This part is the moving half of a drone arm's fold joint, 200 a year, used in rain. Take the middle of its inner face as datum, with x outward, y left and z up. That face closes on a knuckle 32 mm wide and 38 mm high. An upright 6 mm pin with a 10 mm head stands at x 4, y -23.5, through a lug and bushes 22 mm high in all; pin and leaf must turn together. A sprung upright bolt stands at x 0.5, y 23. Its nose tapers 1:4 from 8 mm, it reaches 6 mm below a boss whose underside is at z -7.5, and a 3 mm neck and a push button hang below. The bolt must lock by itself on opening and come free when pushed up. Outboard, a fork's flat spine has four M4 threads, 21 mm across and 27 mm high. Leads pass the centre in a 23.7 mm bush. Lift is 100 N, 368 mm out.

Lift puts 100 N x 0.368 m = 37 N m across a joint that must also open by hand. Hinge ears, bolt seat and fork face have to agree closely, so I mill the leaf in one piece from 7075 aluminium. The pin's holes and the bolt's seat are cut in one set-up.

The body is a 7 mm plate with a 24 mm bore for the bush and four countersunk screw holes. Two ears embrace the lug. The upper one is bored 10 mm for the pin's head, and a 2 mm cross-hole takes a key that turns the pin with the leaf. If the ears took the whole moment, 30 mm apart, they would see 1.2 kN. The key's hole leaves 5.7 mm of height in the 2 mm walls beside that bore, which makes 54 MPa. But the pull runs across the ear and bends it most where it leaves the plate, 7.5 mm from the pin's axis: 9.2 N m on a root 7 mm thick and 7.7 mm high gives 146 MPa, under a third of the 500 MPa at which 7075-T6 yields.

Under the boss lies a 7 mm thick eye with a 1:4 tapered seat, which pulls the joint tight. A 30 degree ramp on its tail lifts the bolt on opening. A 3.5 mm slot, curved about the hinge, lets the neck out once the bolt is pushed up.

The model, in CadQuery:

```python
"""Hinge leaf. As the arm is opened, the ramp on the eye's tail lifts the lock's bolt, which drops into its tapered seat only when the arm is home."""

import math
import cadquery as cq

M4_CLEAR = 4.5
COUNTERSINK_D = 9.1
HINGE_X, HINGE_Y, HINGE_PIN_D, HINGE_EAR_R, HINGE_LUG_H = 4, -23.5, 6, 7, 20
LEAF_T, LEAF_H = 7, 38
BUSH_FLANGE_T = 1
HINGE_SEAT_Z, EAR_PLAY = HINGE_LUG_H / 2 + BUSH_FLANGE_T, 0.3  # the bushes' faces, and the room under the upper ear
PIN_HEAD = (10, LEAF_H / 2 - HINGE_SEAT_Z)
PIN_KEY_D = 2
PIN_KEY_Z = 16.5
KNUCKLE_FLANGE_T = 6
LEAF_SCREWS = (21, 27)  # across, high
LOCK_Y, LOCK_D, LOCK_PLAY, LOCK_BOSS_W, LOCK_EYE_W, LOCK_CORNER = 23, 8, 0.04, 13, 14, 4.5
LOCK_X, LOCK_EYE_Z, LOCK_EYE_SLOT = LOCK_BOSS_W / 2 - KNUCKLE_FLANGE_T, (-15, -8), 3.5  # the leaf's eye lies under the knuckle's boss
LOCK_BOSS_Z = LOCK_EYE_Z[1] + 0.5
LOCK_TRAVEL = 6
LOCK_TAPER = 1 / 4
LOCK_EYE_HOLE_D = 6.4
LOCK_NOSE_Z, LOCK_NOSE_D = LOCK_BOSS_Z - LOCK_TRAVEL, LOCK_D - LOCK_PLAY - LOCK_TAPER * LOCK_TRAVEL
RAMP_ANGLE, RAMP_H, RAMP_TURN, RAMP_TAIL = 30, 6.5, 13, (-20, 22.5)  # the middle of the ramp lies this turn about the hinge ahead of the eye
RAMP_L = RAMP_H / math.tan(math.radians(RAMP_ANGLE))
CABLE_BUSH_SEAT_D = 24
FORK_T = 32


def on_arm(angle, r, side=0):
    """The place that lies r out along an arm and side to its left."""
    c, s = math.cos(math.radians(angle)), math.sin(math.radians(angle))
    return r * c - side * s, r * s + side * c


def both_sides(points):
    return [*points, *[(-x, y) for x, y in reversed(points)]]


LOCK_ARC_R, LOCK_ARC_START = math.hypot(LOCK_X - HINGE_X, LOCK_Y - HINGE_Y), math.degrees(math.atan2(LOCK_Y - HINGE_Y, LOCK_X - HINGE_X))
ramp_way = LOCK_ARC_START + RAMP_TURN
ramp_x, ramp_y = on_arm(ramp_way, LOCK_ARC_R)
RAMP = cq.Plane(
    origin=(HINGE_X + ramp_x, HINGE_Y + ramp_y, LOCK_EYE_Z[1]),
    xDir=(*on_arm(ramp_way, 0, 1), 0),
    normal=(*on_arm(ramp_way, 1), 0),
)  # x runs down the ramp, and z away from the hinge
PIN_KEY = cq.Workplane("ZY", origin=(HINGE_X - HINGE_EAR_R, HINGE_Y, PIN_KEY_Z))


def taper_d(z):
    """The diameter of the seated bolt's nose, and of its seat, at a height."""
    return LOCK_NOSE_D + LOCK_TAPER * (z - LOCK_NOSE_Z)


(under, top), inner = LOCK_EYE_Z, LOCK_Y - LOCK_BOSS_W / 2
back, outer = LOCK_EYE_W - KNUCKLE_FLANGE_T, inner + LOCK_EYE_W

eye = (
    cq.Workplane("XY", origin=(0, 0, under))
    .polyline([(back, inner), (back, outer), (-KNUCKLE_FLANGE_T, outer), RAMP_TAIL, (RAMP_TAIL[0], inner)])
    .close()
    .extrude(top - under)
    .edges("|Z and >Y")
    .fillet(LOCK_CORNER)
)
web = cq.Workplane("XY", origin=(0, 0, under)).rect(LEAF_T, LOCK_Y, centered=False).extrude(top - under)
eye_hole = cq.Workplane("XY", origin=(LOCK_X, LOCK_Y, under)).circle(LOCK_EYE_HOLE_D / 2).extrude(top - under)

# the bolt's neck leaves the eye on an arc about the hinge
neck_end = LOCK_ARC_START + 2 * RAMP_TURN
near, far = LOCK_ARC_R - LOCK_EYE_SLOT / 2, LOCK_ARC_R + LOCK_EYE_SLOT / 2
neck_slot = (
    cq.Workplane("XY", origin=(HINGE_X, HINGE_Y, under))
    .moveTo(*on_arm(LOCK_ARC_START, near))
    .threePointArc(on_arm(ramp_way, near), on_arm(neck_end, near))
    .lineTo(*on_arm(neck_end, far))
    .threePointArc(on_arm(ramp_way, far), on_arm(LOCK_ARC_START, far))
    .close()
    .extrude(top - under)
)

ramp = (
    cq.Workplane(RAMP)
    .polyline([(-RAMP_L / 2, 0), (RAMP_L / 2, -RAMP_H), (RAMP_L / 2, under - top), (RAMP_L, under - top), (RAMP_L, 0)])
    .close()
    .extrude(LOCK_EYE_W, both=True)
)
seat = cq.Solid.makeCone(taper_d(under) / 2, taper_d(top) / 2, top - under, cq.Vector(LOCK_X, LOCK_Y, under))

leaf = eye.union(web).cut(eye_hole).cut(neck_slot).cut(ramp).cut(cq.Workplane(obj=seat))
leaf = leaf.union(cq.Workplane("XY").box(LEAF_T, FORK_T, LEAF_H, centered=(False, True, True)))

for side, play, hole in ((-1, 0, HINGE_PIN_D), (1, EAR_PLAY, PIN_HEAD[0])):
    ear_h = -side * (LEAF_H / 2 - HINGE_SEAT_Z - play)
    ear = (
        cq.Workplane("XY", origin=(HINGE_X, HINGE_Y, side * LEAF_H / 2))
        .circle(HINGE_EAR_R)
        .extrude(ear_h)
        .polyline(both_sides([on_arm(25, HINGE_EAR_R), (HINGE_X, HINGE_EAR_R)]))
        .close()
        .extrude(ear_h)
        .moveTo(-HINGE_X, 0)
        .rect(LEAF_T, -HINGE_Y - FORK_T / 2, centered=False)
        .extrude(ear_h)
        .moveTo(0, 0)
        .circle(hole / 2)
        .cutBlind(ear_h)
    )
    leaf = leaf.union(ear)

leaf = (
    leaf.copyWorkplane(cq.Workplane("ZY"))
    .rarray(LEAF_SCREWS[1], LEAF_SCREWS[0], 2, 2)
    .cskHole(M4_CLEAR, COUNTERSINK_D, 90, depth=LEAF_T)  # ISO 10642 M4
    .copyWorkplane(cq.Workplane("ZY"))
    .hole(CABLE_BUSH_SEAT_D, LEAF_T)
    .copyWorkplane(PIN_KEY)
    .hole(PIN_KEY_D, 2 * HINGE_EAR_R)
)

result = leaf
```
